The first reduction gear of a micro servo takes the motor's motion and passes it on, more slowly, to the next gear. It spins on a fixed Ø0.8 pin. Datum: the pin's axis, with z = 0 at the shim it stands on; mm.
- Driven by a pinion of 11 teeth, module 0.15, 25° flanks, shift +0.15, at 3.375; it spans z −0.2 to 0.7.
- Drives a wheel of 36 teeth, module 0.15, 25°, shift −0.2, tip Ø5.64, at 3.6 on the opposite side, z 0.45 to 0.75.
- Another gear on the same pin rests on it at z 0.9.
- Backlash 0.025 in both meshes.
- Tooth forces at stall: 1.6 N in, 4 N out. Up to 11,000 rpm, reversing, greased.
- 20,000 a year.

The centre distances settle the tooth counts: 2 × 3.375/0.15 − 11 = 34 for the wheel, and 2 × 3.6/0.15 − 36 = 12 for the pinion. Shifts of −0.15 and +0.2 match the mates and keep the small pinion's roots stout.

The next wheel overlaps this one in plan and begins at z 0.45. A wheel 0.3 thick passes 0.15 beneath it. The pinion continues to z 0.9, where it carries the gear above.

Our hobs stop at module 0.3, so wheel and pinion are metal injection moulded together, with no joint to slip. The steel is 16MnCr5, case hardened for wear at this speed. The bore is reamed to 0.81, for a greased running fit, and both ends are ground because they set the stack's height. Between bore and tooth roots, 0.34 of metal remains.

The model, in FreeCAD:

```python
"""Gear A."""

import math

import FreeCAD as App
import Part
from FreeCAD import Vector


class Mesh:
    def __init__(self, module, pinion, wheel, shift, face, backlash):
        self.module = module
        self.pinion = pinion
        self.wheel = wheel
        self.shift = shift
        self.face = face
        self.backlash = backlash


MESH_A = Mesh(0.15, 11, 34, 0.15, 0.3, 0.025)  # motor pinion to gear A
MESH_B = Mesh(0.15, 12, 36, 0.2, 0.3, 0.025)  # A to B
PRESSURE_ANGLE, ROOT_FILLET = 25, 0.3  # stout teeth; the fillet is in modules
WHEEL_GAP = 0.15
PIN_D, PIN_PLAY = 0.8, 0.01  # the gears' bores are reamed, and run greased
DECK_Z = 11.85
WHEEL_A_Z = DECK_Z + WHEEL_GAP  # heights in the servo, which only give this gear's length; the gear itself is drawn from z = 0
WHEEL_B_Z = WHEEL_A_Z + MESH_A.face + WHEEL_GAP
WHEEL_C_Z = WHEEL_B_Z + MESH_B.face + WHEEL_GAP


def polar(radius, degrees):
    return Vector(radius * math.cos(math.radians(degrees)), radius * math.sin(math.radians(degrees)), 0)


def gear_outline(module, teeth, shift, backlash):
    """Involute teeth with rounded roots, the first one on +x."""
    pressure = math.radians(PRESSURE_ANGLE)
    pitch = module * teeth / 2
    base, tip, root = pitch * math.cos(pressure), pitch + module * (1 + shift), pitch - module * (1.25 - shift)
    foot = max(base, root + ROOT_FILLET * module)
    space = module * (math.pi / 2 - 2 * shift * math.tan(pressure)) + backlash / 2

    def flank_angle(radius):
        angle = math.acos(min(base / radius, 1))
        return math.degrees(space / (2 * pitch) - math.tan(pressure) + pressure + math.tan(angle) - angle)

    def flank(radius):
        return polar(radius, flank_angle(radius))

    # rounded corner between the floor of the gap and the flank
    fillet = ROOT_FILLET * module
    corner = flank(root)
    along_floor = Vector(0, -1, 0)
    along_flank = (flank(foot) - corner).normalize()
    half_angle = along_floor.getAngle(along_flank) / 2
    inward = (along_floor + along_flank).normalize()
    setback = fillet / math.tan(half_angle)

    upper = [
        corner + along_floor * setback,
        corner + inward * (fillet / math.sin(half_angle) - fillet),
        corner + along_flank * setback,
        flank(foot),
        flank((foot + tip) / 2),
        flank(tip),
    ]
    lower = [Vector(p.x, -p.y, 0) for p in reversed(upper)]

    # one gap on +x, from tip to tip, and the tip of the tooth after it
    p = lower + upper
    gap = []
    for i in (0, 3, 6, 9):
        if i > 0:
            gap.append(Part.LineSegment(p[i - 1], p[i]).toShape())
        gap.append(Part.Arc(p[i], p[i + 1], p[i + 2]).toShape())
    next_flank = polar(tip, 360 / teeth - flank_angle(tip))
    gap.append(Part.Arc(flank(tip), polar(tip, 180 / teeth), next_flank).toShape())

    edges = []
    for i in range(teeth):
        turn = (i + 0.5) * 360 / teeth
        edges += [e.rotated(Vector(0, 0, 0), Vector(0, 0, 1), turn) for e in gap]
    return Part.Face(Part.Wire(edges))


def pinion_outline(mesh):
    return gear_outline(mesh.module, mesh.pinion, mesh.shift, mesh.backlash)


def wheel_outline(mesh):
    return gear_outline(mesh.module, mesh.wheel, -mesh.shift, mesh.backlash)


driven = MESH_A
driving = MESH_B
length = WHEEL_C_Z - WHEEL_A_Z

pinion, wheel = pinion_outline(driving), wheel_outline(driven)
gear = wheel.extrude(Vector(0, 0, driven.face))
gear = gear.fuse(pinion.translated(Vector(0, 0, driven.face)).extrude(Vector(0, 0, length - driven.face)))
gear = gear.cut(Part.makeCylinder((PIN_D + PIN_PLAY) / 2, length + 2, Vector(0, 0, -1)))

result = gear
Part.show(result)
```
